When a stage's control fails, its carriage runs into a rubber buffer. This part passes the blow to the carriage's steel body. One sits at each end, so 3,000 are needed a year.

Measured from the carriage's end face and the buffer's axis, which is 12 mm above the channel floor:
- The carriage wall behind the end face is 11 mm thick and can be threaded.
- A plastic end block covers the face. The only way through it is a 9.4 mm hole. Beyond 9.3 mm to either side the block stands up to 8.7 mm out, and it must not be loaded.
- The buffer's flat face is 18 mm across. At the end of the stroke it is 20.5 mm away; contact should come 4 mm later.
- Force: up to 8.5 kN, along the axis.
- Greased and enclosed.

The contact point fixes the length: 20.5 - 4 = 16.5 mm from the carriage's face.

A 9 mm neck passes through the plastic block and stands directly on the steel, so the block carries nothing. Its shoulder bears on about 39 mm² round the threaded hole: 8,500 / 39 = 218 MPa, which C45 takes. The M5 stud, 8 mm long, only holds the post in place. A relief under the shoulder lets it seat fully.

The head starts at 10.5 mm, 1.8 mm clear of the block. It is a 19 mm hexagon, so a spanner tightens it, and its 18.6 mm round end face covers the buffer's whole flat. Its corners stay 1 mm above the channel floor.

Hexagon bar saves milling the flats: it is sawn, then neck, shoulder and thread are turned in one chucking. In a second, held by the neck, the head is faced to 16.5 mm from the shoulder and chamfered, and the post is blackened.

CAD program (CadQuery, mm):

```python
"""Stop post. Stands on the carriage's steel, through the plastic end block, and meets the buffer with its head."""

import math
import cadquery as cq

STROKE = 250
OVERTRAVEL = 4
BASE_L = 439
FOOT_L = 21
BUFFER_L = 15
SLIDER_L = 76
POST_STUD_D, POST_STUD, POST_NECK_D, POST_FLATS, POST_HEAD, POST_RELIEF_D, POST_RELIEF_L = 5, 8, 9, 19, 6, 3.8, 1.5
POST_L = (BASE_L - STROKE - SLIDER_L) / 2 - OVERTRAVEL - FOOT_L - BUFFER_L
NECK_FILLET = 0.4

corner = POST_FLATS / math.sqrt(3)
hexagon = cq.Workplane("XY").polygon(6, 2 * corner).extrude(POST_L, both=True)

post = (
    cq.Workplane("XZ")
    .moveTo(0, -POST_STUD)
    .lineTo(0.38 * POST_STUD_D, -POST_STUD)
    .lineTo(POST_STUD_D / 2, 0.12 * POST_STUD_D - POST_STUD)
    .lineTo(POST_STUD_D / 2, -POST_RELIEF_L)
    .lineTo(POST_RELIEF_D / 2, -POST_RELIEF_L)
    .lineTo(POST_RELIEF_D / 2, 0)
    .lineTo(POST_NECK_D / 2, 0)
    .lineTo(POST_NECK_D / 2, POST_L - POST_HEAD - NECK_FILLET)
    .tangentArcPoint((NECK_FILLET, NECK_FILLET))
    .lineTo(corner + 1, POST_L - POST_HEAD)
    .lineTo(corner + 1, POST_L - (corner + 1 - POST_FLATS / 2) / 2)
    .lineTo(POST_FLATS / 2 - 0.2, POST_L)
    .lineTo(0, POST_L)
    .close()
    .revolve(360, (0, 0, 0), (0, 1, 0))
    .intersect(hexagon)
)

result = post
```
